This is the fixed base of a small six-axis welding arm; we need 150 a year. Datum: the swivel axis at the mounting face, y to the rear, z up.

- Below: a ground plate with M12 threads on a 216 square, and 8 mm dowels standing 8 high at (112, 84) and (−112, −84). Their distance may be out by 0.15.
- Above: the swivel reducer's fixed output, a 140 spigot seated at z = 126, with eight M8 threads on a 110 circle, screwed from below. Its case, 196 across, turns with the turret, whose underside is at z = 183.
- On the axis: a 34 mm cable tube ending at z = 118. Four leads, up to 11 thick, run from it to a 190 x 104 socket plate at y = 233, centred at z = 70.
- Stop buffer: M10, seated at (11, 132.5, 156), pushed sideways with 2.8 kN.
- Over the connectors: a 232 x 82 lid at z = 138, centred at y = 191, with four M4 screws on 216 x 66.
- Zero gauge: two 4 mm pins along x, which enter from the +x side at y = 0, one into the turret at z = 199 and one into the base at z = 140.

It bears 520 N m of tilting and 366 N m of swivel torque, indoors.

The base never moves, so weight does no harm and grey iron gives a stiff, cheap casting. One sand core forms the space under the deck, the neck and the connector box, and opens through the box's top.

A drum with a wall of about 7 to 11 stands on a 252 square foot. It ends at z = 181.5, which leaves 1.5 under the turret. The reducer sits in a 3 deep seat on a 14 thick deck, with room below for its eight screws. Tilting puts only 520 / (2 x 0.216) = 1,200 N on each foot screw.

One dowel meets a reamed hole. The other meets a slot that points at it and gives 0.5 each way, so the spacing error can't jam the base while its angle stays fixed.

The buffer stands on its own column, cast against the connector box. A 152 x 70 window lets the sockets in. Milling is kept to the seats, the joint faces, the window, the dowel's slot and the drum's rim, and four drain holes under the reducer also hold the casting for milling.

The model, in build123d:

```python
"""Base."""

import math
from functools import cache
from typing import NamedTuple
from build123d import *

DRAFT = 1.5  # on all sand castings
STOCK = 2.5  # on their machined faces


def top(z, x=0, y=0):
    return Plane((x, y, z), (1, 0, 0), (0, 0, 1))


def under(z, x=0, y=0):
    return Plane((x, y, z), (1, 0, 0), (0, 0, -1))


def right(x, y=0, z=0):
    return Plane((x, y, z), (0, 1, 0), (1, 0, 0))


def back(y, x=0, z=0):
    return Plane((x, y, z), (-1, 0, 0), (0, 1, 0))


def polar(r, angle):
    return r * math.cos(math.radians(angle)), r * math.sin(math.radians(angle))


def ring(pcd, count, start=0):
    return [polar(pcd / 2, start + 360 * k / count) for k in range(count)]


def grid(w, h, x=0, y=0):
    return [(x + i * w / 2, y + j * h / 2) for i, j in ((1, 1), (-1, 1), (-1, -1), (1, -1))]


def hull(*circles):
    """The outline stretched round circles (x, y, r), listed anticlockwise."""
    if len(circles) == 1:
        x, y, r = circles[0]
        return Face(Wire.make_circle(r, top(0, x, y)))
    ways = [math.atan2(b[1] - a[1], b[0] - a[0]) - math.acos((a[2] - b[2]) / math.dist(a[:2], b[:2])) for a, b in zip(circles, circles[1:] + circles[:1])]
    rim = lambda c, way: (c[0] + c[2] * math.cos(way), c[1] + c[2] * math.sin(way))
    edges = []
    for k, c in enumerate(circles):
        middle = ways[k - 1] + (ways[k] - ways[k - 1]) % math.tau / 2
        edges += [Edge.make_three_point_arc(rim(c, ways[k - 1]), rim(c, middle), rim(c, ways[k])), Edge.make_line(rim(c, ways[k]), rim(circles[(k + 1) % len(circles)], ways[k]))]
    return Face(Wire(edges))


def disc(d, x=0, y=0):
    return hull((x, y, d / 2))


def tile(w, h, r, x=0, y=0):
    """A rectangle with round corners."""
    return hull(*dict.fromkeys((*p, r) for p in grid(w - 2 * r, h - 2 * r, x, y)))


def polygon(*corners):
    """Corners (x, y), or (x, y, r) where they are rounded."""
    points, turns = [Vector(*c[:2]) for c in corners], []
    for k, (corner, p) in enumerate(zip(corners, points)):
        if len(corner) == 2:
            turns.append((p, None, p))
            continue
        a, b = (points[k - 1] - p).normalized(), (points[(k + 1) % len(points)] - p).normalized()
        r, half = corner[2], math.radians(a.get_angle(b)) / 2
        turns.append((p + a * r / math.tan(half), p + (a + b).normalized() * (r / math.sin(half) - r), p + b * r / math.tan(half)))
    edges = []
    for (start, middle, end), after in zip(turns, turns[1:] + turns[:1]):
        edges += [Edge.make_three_point_arc(start, middle, end)] if middle is not None else []
        edges += [Edge.make_line(end, after[0])] if (after[0] - end).length > 1e-6 else []
    return Face(Wire(edges))


def slot(length, d, x=0, y=0):
    return hull((x - length / 2, y, d / 2), (x + length / 2, y, d / 2))


def lathed(plane, *section):
    """A half section of corners (r, z), revolved about the plane's normal."""
    return Solid.revolve(plane.location * Rot(90, 0, 0) * polygon(*section), 360, Axis(plane.origin, plane.z_dir))


def turned(plane, *section, mode=Mode.ADD):
    revolve(plane.location * Rot(90, 0, 0) * polygon(*section), Axis(plane.origin, plane.z_dir), mode=mode)


def drafted(plane, sketch, height, edge=0, draft=DRAFT):
    """A body that tapers away from the plane, with its far edge rounded."""
    face, way = plane * sketch, plane.z_dir * math.copysign(1, height)
    face = face if face.normal_at().dot(way) > 0 else -face
    solid = Solid.extrude_taper(face, way * abs(height), draft) if draft else Solid.extrude(face, way * abs(height))
    return solid.fillet(edge, solid.faces().sort_by(Axis((0, 0, 0), way))[-1].edges()) if edge else solid


PITCH = {3: 0.5, 4: 0.7, 5: 0.8, 6: 1, 8: 1.25, 10: 1.5, 12: 1.75}
CLEAR = {3: 3.4, 4: 4.5, 5: 5.5, 6: 6.6, 8: 9, 12: 14}
LEAD_IN = 0.5
SLIP = 0.02
DOWEL_FLOAT = 0.5  # each way along a slot


class Pad(NamedTuple):
    """A milled floor: all that stands over the outline, up to the height, is cut away."""
    face: Plane
    outline: Face
    height: float = 8

    def cutters(self):
        return [Solid.extrude(self.face * self.outline, self.face.z_dir * self.height)]


class Seat(NamedTuple):
    """A bore with a flat floor; if it fits, H7 and with a lead-in."""
    face: Plane
    d: float
    depth: float
    fits: bool = True

    def cutters(self):
        r = self.d / 2
        return [lathed(self.face, (0, -self.depth), (r, -self.depth), *([(r, -LEAD_IN), (r + LEAD_IN, 0)] if self.fits else [(r, 0)]), (0, 0))]


class Holes(NamedTuple):
    """Holes that are drilled, reamed or tapped to the depth, and end in the drill's point; sink: a counterbore's diameter and depth; spare: how much deeper than the reamer the drill goes."""
    face: Plane
    at: list
    d: float
    depth: float
    kind: str = "drill"
    sink: tuple = ()
    fine: float = 0
    spare: float = 1

    @property
    def pitch(self):
        return self.fine or PITCH[self.d]

    @property
    def drill(self):
        """The drill's diameter and depth."""
        if self.kind == "tap":
            return round(self.d - self.pitch + 1e-3, 1), self.depth + 3 * self.pitch
        return (round(self.d - 0.2, 1), self.depth + self.spare) if self.kind == "ream" else (self.d, self.depth)

    def places(self, up=0):
        return [self.face.location * Pos(x, y, up) for x, y in self.at]

    def cutters(self):
        r, (core, deep) = self.d / 2, self.drill
        tip = [(0, -deep - 0.3 * core), (core / 2, -deep)] + ([(core / 2, -self.depth), (r, -self.depth)] if core < self.d else [])
        mouth = [(r, -self.sink[1]), (self.sink[0] / 2, -self.sink[1]), (self.sink[0] / 2, 0)] if self.sink else [(r, 0)]
        cutter = lathed(Plane.XY, *tip, *mouth, (0, 0))
        return [at * cutter for at in self.places()]

    def threads(self):
        return [thread(False, self.d, self.pitch, at, self.depth) for at in self.places()] if self.kind == "tap" else []


class DowelSlot(NamedTuple):
    """A milled slot for a dowel. It points toward the other dowel or the pilot, so it sets the angle and leaves their distance free."""
    face: Plane
    toward: tuple
    at: tuple
    d: float
    depth: float

    @property
    def place(self):
        angle = math.degrees(math.atan2(self.toward[1] - self.at[1], self.toward[0] - self.at[0]))
        return self.face.location * Pos(*self.at, -self.depth) * Rot(0, 0, angle)

    @property
    def floor(self):
        return self.place * slot(2 * DOWEL_FLOAT, self.d)

    def cutters(self):
        return [Solid.extrude(self.floor, self.face.z_dir * self.depth)]


def hole_and_slot(face, pair, d, depth):
    """What goes over a pair of dowels."""
    return [Holes(face, pair[:1], d + SLIP, depth, "ream"), DowelSlot(face, *pair, d + SLIP, depth)]


def zero_hole(face):
    """Each axis has a reamed hole on both of its links. A two-pin gauge goes in only at the axis's zero: lower arm upright, forearm level, flange down"""
    return Holes(face.offset(1), [(0, 0)], 4, 6, "ream", spare=0)


def thread(male, d, pitch, at, length):
    return {"male": male, "d": d, "pitch": pitch, "from": xyz(at), "to": xyz(at * Pos(0, 0, -length))}


def xyz(at, *point):
    return [round(v, 4) for v in (at * Pos(*point) if point else at).position]


def machine(*features):
    for feature in features:
        add(feature.cutters(), mode=Mode.SUBTRACT, clean=False)


class Reducer(NamedTuple):
    """The case's flange lies on z = 0, its spigot reaches down and the output looks up."""
    name: str
    ratio: int
    flange: float
    thick: float
    pcd: float
    screw: int
    screws: int
    body: float
    length: float
    case_top: float
    out: float
    out_top: float
    out_pcd: float
    out_screw: int
    out_screws: int
    sleeve: float
    hollow: float
    grams: int

    @property
    def holes(self):
        return ring(self.pcd, self.screws, 180 / self.screws)

    @property
    def out_holes(self):
        return Holes(top(self.out_top), ring(self.out_pcd, self.out_screws, 180 / self.out_screws), self.out_screw, 2 * self.out_screw + 2, "tap")


J1_GEAR = Reducer("hollow cycloidal reducer 40:1, 400 N m", 40, 196, 12, 180, 8, 8, 160, 6, 49, 140, 57, 110, 8, 8, 66, 36, 9300)
FOOT_PITCH = 216
FOOT_DOWEL, FOOT_DOWELS_AT = (8, 20), [(112, 84), (-112, -84)]  # they put the arm back where it was taught
FOOT, FOOT_H, BASE_PARTING = 252, 17, 4
DRUM_R, DRUM_H, DRUM_WALL = 121.5, 181.5, 7
TURRET_FACE = 183
DECK = TURRET_FACE - J1_GEAR.out_top  # the J1 carrier stands on it
DECK_UNDER = DECK - 14
BOX, BOX_Y, BOX_H, BOX_WALL = (240, 92), 192, 138, 6  # the connector box
BOX_BACK, NECK_H = BOX_Y + BOX[1] / 2 - 5, 114
LUG_X = -11
STOP_R = 133
STOP_AT = polar(STOP_R, 90 + math.degrees(math.asin(LUG_X / STOP_R)))
BUFFER_STUD = (10, 13)
STOP_H = 156
FOOT_HOLES, FOOT_SEAT = Holes(under(0), grid(FOOT_PITCH, FOOT_PITCH), CLEAR[12], FOOT_H + 3), FOOT_H - 2
DRAIN_HOLES = Holes(top(DECK + 3 + STOCK), ring(186, 4, 45), 6.6, 30)  # under the reducer
DECK_HOLES = Holes(top(DECK), [(x, -y) for x, y in J1_GEAR.out_holes.at], CLEAR[8], 18)
LID_HOLES = Holes(top(BOX_H), grid(BOX[0] - 24, BOX[1] - 26, 0, BOX_Y - 1), 4, 9, "tap")
SOCKET_Z = 70
SOCKET_HOLES = Holes(back(BOX_BACK, 0, SOCKET_Z), [(x, y) for x in (-86, 0, 86) for y in (-44, 44)], 4, 14, "tap")
BUFFER_TAP = (BUFFER_STUD[0], BUFFER_STUD[1] + 2, "tap")
STOP_HOLE = Holes(top(STOP_H), [STOP_AT], *BUFFER_TAP)
FOOT_DOWELS = hole_and_slot(under(0), [(x, -y) for x, y in FOOT_DOWELS_AT], FOOT_DOWEL[0], 9)
BASE_ZEROS = [zero_hole(right(DRUM_R - 4, 0, 140))]
BASE_CUTS = [
    *[Pad(under(0, x, y), tile(72, 72, 10), 4) for x, y in grid(FOOT - 62, FOOT - 62)],
    Pad(under(DECK_UNDER), disc(132), 5),
    Pad(top(DRUM_H), disc(2 * DRUM_R + 4), 5),
    Pad(top(DECK + 3), disc(160), 5), Seat(top(DECK + 3), J1_GEAR.out, 3), DECK_HOLES,
    *[Pad(top(FOOT_SEAT, x, y), disc(27), 6) for x, y in FOOT_HOLES.at], FOOT_HOLES, *FOOT_DOWELS,
    Pad(top(BOX_H, 0, BOX_Y + 4), tile(BOX[0] + 12, BOX[1] + 7, 10), 5), LID_HOLES,
    Pad(top(STOP_H, *STOP_AT), tile(30, 36, 10, 0, 3.5), 5), STOP_HOLE,
    Pad(back(BOX_BACK, 0, SOCKET_Z), tile(BOX[0] + 10, BOX_H + 14, 10), 9), Pad(back(BOX_BACK - 14, 0, SOCKET_Z), tile(152, 70, 11), 14), SOCKET_HOLES,
]


@cache
def base_skin():
    with BuildPart() as skin:
        add(drafted(top(BASE_PARTING), tile(FOOT, FOOT, 22), FOOT_H - BASE_PARTING, 3))
        for x, y in grid(FOOT - 63, FOOT - 63):
            add(drafted(top(BASE_PARTING, x, y), tile(62, 62, 21.5), -BASE_PARTING - STOCK))
        turned(Plane.XY, (0, FOOT_H - 1), (DRUM_R + 4, FOOT_H - 1), (DRUM_R + 4, FOOT_H), (DRUM_R, FOOT_H, 4), (DRUM_R - 5.5, DRUM_H + STOCK), (0, DRUM_H + STOCK))
        add(drafted(top(BASE_PARTING), tile(130, 90, 10, 0, 125), NECK_H - BASE_PARTING, 5))
        add(drafted(top(BASE_PARTING), tile(*BOX, 14, 0, BOX_Y), BOX_H - BASE_PARTING + STOCK))
        add(drafted(top(NECK_H - 2), tile(22, 34, 8, STOP_AT[0], STOP_AT[1] - 4), STOP_H + STOCK - NECK_H + 2))  # carries the swivel's buffer
        add(drafted(top(NECK_H - 2), tile(18, 20, 3, STOP_AT[0], STOP_AT[1] + 10), BOX_H - NECK_H))
    return skin.part


@cache
def base_room():
    """The core: under the deck, through the neck and up through the connector box."""
    inside = DRUM_R - DRUM_WALL
    with BuildPart() as room:
        turned(Plane.XY, (0, -14), (inside, -14), (inside + 0.5, BASE_PARTING), (inside - 3, DECK - 5, 8), (84, DECK - 5, 6), (70, DECK_UNDER - STOCK, 6), (27, DECK_UNDER - STOCK), (26, DECK + 12), (0, DECK + 12))
        add(drafted(top(BASE_PARTING + 8), tile(114, 100, 14, 0, 130), NECK_H - BASE_PARTING - 15, 10))
        add(drafted(top(BASE_PARTING + BOX_WALL), tile(BOX[0] - 2 * BOX_WALL, BOX[1] - 2 * BOX_WALL - 6, 28, 0, BOX_Y - 3), BOX_H + 10))
    return room.part


def reducer_well():
    inside = DRUM_R - DRUM_WALL
    return lathed(Plane.XY, (0, DECK + 3 + STOCK), (inside - 8, DECK + 3 + STOCK, 6), (inside - 6, DRUM_H + 10), (0, DRUM_H + 10))


@cache
def base_casting():
    with BuildPart() as casting:
        add(base_skin())
        add([base_room(), reducer_well()], mode=Mode.SUBTRACT)
    return casting.part


with BuildPart() as base:
    add(base_casting())
    machine(DRAIN_HOLES, *BASE_CUTS, *BASE_ZEROS)

result = base.part
```
